We need the plate that spreads vacuum over the top of a carton. It hangs under a hood whose rim is 142 x 206 mm outside and 13 mm wide. The hood has M4 threads at ±64, ±58.5 and at ±22, ±96 from its centre. A soft foam is glued underneath.

Cartons weigh up to 26 kg and are lifted at 4 m/s². On leaky board the pump reaches only 45 kPa of vacuum, and I want twice the force the carton needs. Some cartons won't cover the whole face, and must still hold. For that we buy flow valves: M10 x 1, thread 6 mm long, with a hexagonal head 14 mm across flats and 15 mm tall on the carton's side. The pressure switch in the hood has to sense the vacuum on the carton itself. The smallest carton top is 170 x 240 mm. Expect dust, scraping and 400 plates a year.

Lifting takes 26 x 13.8 = 359 N. Twice that at 45 kPa asks for 160 cm² of open area. Fifteen pockets of 36 x 31 mm, in three columns and five rows, give 163 cm² within the hood's outline.

Separate pockets are what let a part-covered plate hold. Fourteen have a thread for a flow valve, which shuts off its pocket when no carton covers it. The middle one has a plain 10 mm hole, so the switch reads the carton wherever it covers the middle. Nothing shuts that hole, so each carton must cover the whole middle pocket: left bare, it lets air into the hood, and the other pockets lose their grip too.

The pockets are 20 mm deep, which hides the 15 mm valve heads, and leave a 6 mm floor for the valve's thread. Webs of 8 mm between them back up the foam. The eight screws pass through beside the pockets' rounded corners, with sunk heads.

I mill the plate from 26 mm of 6061 and anodise it against scraping. A rim stands out 3 mm all round its upper part; at 148 x 212 mm it still fits the smallest carton.

The part in build123d (millimetres):

```python
"""Suction plate."""

from collections import namedtuple
from math import radians, tan
from build123d import *

PITCH = {3: 0.5, 4: 0.7, 5: 0.8, 6: 1, 8: 1.25, 10: 1.5, 12: 1.75, 16: 2, 20: 2.5}
CLEAR = {3: 3.4, 4: 4.5, 5: 5.5, 6: 6.6, 8: 9, 10: 11, 12: 13.5, 20: 22}
POINT = tan(radians(20))  # height of a 140 degree drill point over its radius
Holes = namedtuple("Holes", "name plane spots d depth kind sink cone over fine", defaults=("through", None, 0, 0, 0))


def tap_pitch(holes):
    return holes.fine or PITCH[holes.d]


def facing(way, at):
    """The plane at that coordinate which looks along way. Spots are (x, y) on z planes, (x, z) on y planes, (y, z) on x planes."""
    normal = Vector(*(float(way[0] + "1") * (way[1] == k) for k in "xyz"))
    return Plane(Vector(*(at * (way[1] == k) for k in "xyz")), (0, 1, 0) if way[1] == "x" else (1, 0, 0), normal)


def spot(plane, u=0, v=0):
    """That plane with its origin moved to the spot (u, v)."""
    up = plane.y_dir if max(plane.y_dir, key=abs) > 0 else -plane.y_dir
    return Plane(plane.origin + plane.x_dir * u + up * v, plane.x_dir, plane.z_dir)


def corners(u, v, about=(0, 0)):
    return [(about[0] + a * u, about[1] + b * v) for a, b in ((1, 1), (-1, 1), (-1, -1), (1, -1))]


def turn(section, plane=Plane.XY, mode=Mode.ADD):
    """Revolves a half section (r, z) about the plane's normal."""
    with BuildSketch(Plane(plane.origin, plane.x_dir, -plane.y_dir)) as half:
        with BuildLine():
            Polyline(*section, close=True)
        make_face()
    revolve(half.sketch.faces(), Axis(plane.origin, plane.z_dir), mode=mode)


def drilled_depth(holes):
    """How deep the full diameter of the drill goes under a blind thread or reamed seat."""
    return holes.depth + (2.5 * tap_pitch(holes) if holes.kind == "tap" else 0 if holes.kind == "blind" else 2)


def drill(*sets):
    for holes in sets:
        r, top = holes.d / 2, holes.over
        section = [(0, top), (r, top)]
        if holes.sink:
            section = [(0, top), (holes.sink[0] / 2, top), (holes.sink[0] / 2, -holes.sink[1]), (r, -holes.sink[1])]
        if holes.cone:
            section = [(0, 0), (holes.cone / 2, 0), (r, r - holes.cone / 2)]
        section.append((r, -holes.depth))
        if holes.kind in ("tap", "ream"):
            core, end = r - (tap_pitch(holes) / 2 if holes.kind == "tap" else 0.125), drilled_depth(holes)
            section += [(core, -holes.depth), (core, -end), (0, -end - core * POINT)]
        else:
            section.append((0, -holes.depth - r * POINT * (holes.kind == "blind")))
        with BuildPart(mode=Mode.PRIVATE) as tool:
            turn(section)
        add([spot(holes.plane, *p).location * tool.part for p in holes.spots], mode=Mode.SUBTRACT)


def rounded(width, height, r, plane=Plane.XY):
    with BuildSketch(plane) as sketch:
        RectangleRounded(width, height, r)
    return sketch.sketch.face()


PAD_W = 142
PAD_L = 206
SUCTION_T = 26
FOAM_R = 16
LEDGE_W, LEDGE_H = 3, 14  # the suction plate's rim stands out all round
CELLS, CELL, CELL_WEB, CELL_DEPTH = (3, 5), (36, 31, 6), 8, 20
CELL_STEP = Vector(CELL[0] + CELL_WEB, CELL[1] + CELL_WEB)
CELL_SPOTS = [(at.position.X, at.position.Y) for at in GridLocations(CELL_STEP.X, CELL_STEP.Y, *CELLS)]
VALVE_D = 10
VALVE_PITCH = 1
VALVE_TAPS = Holes("flow valves", facing("-z", CELL_DEPTH), [at for at in CELL_SPOTS if any(at)], VALVE_D, SUCTION_T - CELL_DEPTH, "tap through", fine=VALVE_PITCH)
SENSING_PORT = Holes("middle port", VALVE_TAPS.plane, [(0, 0)], 10, VALVE_TAPS.depth)
PLATE_SPOTS = corners(PAD_W / 2 - 7, 1.5 * CELL_STEP.Y) + corners(CELL_STEP.X / 2, PAD_L / 2 - 7)
SUCTION_HOLES = Holes("screws", facing("-z", 0), PLATE_SPOTS, CLEAR[4], SUCTION_T, cone=9)


def foam_outline(z=0, more=0):
    return rounded(PAD_W + 2 * more, PAD_L + 2 * more, FOAM_R + more, Plane.XY.offset(z))


with BuildPart() as plate:
    extrude(foam_outline(), SUCTION_T)
    extrude(foam_outline(SUCTION_T - LEDGE_H, LEDGE_W), LEDGE_H)
    with BuildSketch():
        with Locations(*CELL_SPOTS):
            RectangleRounded(*CELL)
    extrude(amount=CELL_DEPTH, mode=Mode.SUBTRACT)
    drill(VALVE_TAPS, SENSING_PORT, SUCTION_HOLES)

result = plate.part
```
